The top jet of a diffusion pump needs a cap that turns rising vapour downward and also holds the jet stack together. Zero is the upper end of the vapour tube.

The tube is 38 mm outside. Vapour leaves it through eight 9 mm windows centred at -8.5. A collar on the tube has a sharp upper edge at radius 26, height -14; between it and the cap we want a throat of 2 to 3.5 mm. A tie rod comes up the axis with an M4 thread, free from -2 to 11. On it, above the cap, goes a ceramic spacer 12.7 mm across, whose seat must be at 7.

A cold hood surrounds everything: its inside is at radius 19 at height 25, 46 at -20 and 52.5 down to -32. Keep 5 mm away from it. Vapour at up to 240 °C lifts with about 1 N. Fitters remove the cap by hand. 300 a year.

The cap needs a thread, a square seat and an exact cone in one piece. Spun sheet would need a welded nut, so it is turned from 304 bar.

The middle is 7 mm thick and tapped M4 right through, ample for 1 N and finger tightening. Its top is the spacer's seat. A recess 38.8 mm wide and 3 mm deep drops over the tube's end with 0.4 mm a side and centres the cap. It stops 1 mm above the windows, so they stay fully open.

Inside, a cone runs from radius 23.5 at -3 to 36 at -28, about 27° from the axis. It passes the collar's edge at 2.7 mm, which is the throat, and aims the vapour down and outward.

The outside slopes from radius 22 at the top to 38 near the rim. That leaves a wall of 3.5 to 4.5 mm above the 2 mm rim, and keeps 6.7 mm from the hood at the nearest point.

CAD program (OpenSCAD, mm):

```openscad
// Jet cap.

$fn = 180;

slip = 0.4;  // play of nested jet pieces, a side
rod_d = 4;
vapour_d = 38;
tube_seat = vapour_d / 2 + slip;
cap_t = 7;
cap_inside = [[tube_seat, 0], [tube_seat, -3], [23.5, -3], [36, -28]];
cap_outside = [[38, -28], [38, -22], [22, cap_t]];

module turned(profile) {
    rotate_extrude()
        polygon(profile);
}

turned(concat([[rod_d / 2, 0]], cap_inside, cap_outside, [[rod_d / 2, cap_t]]));
```
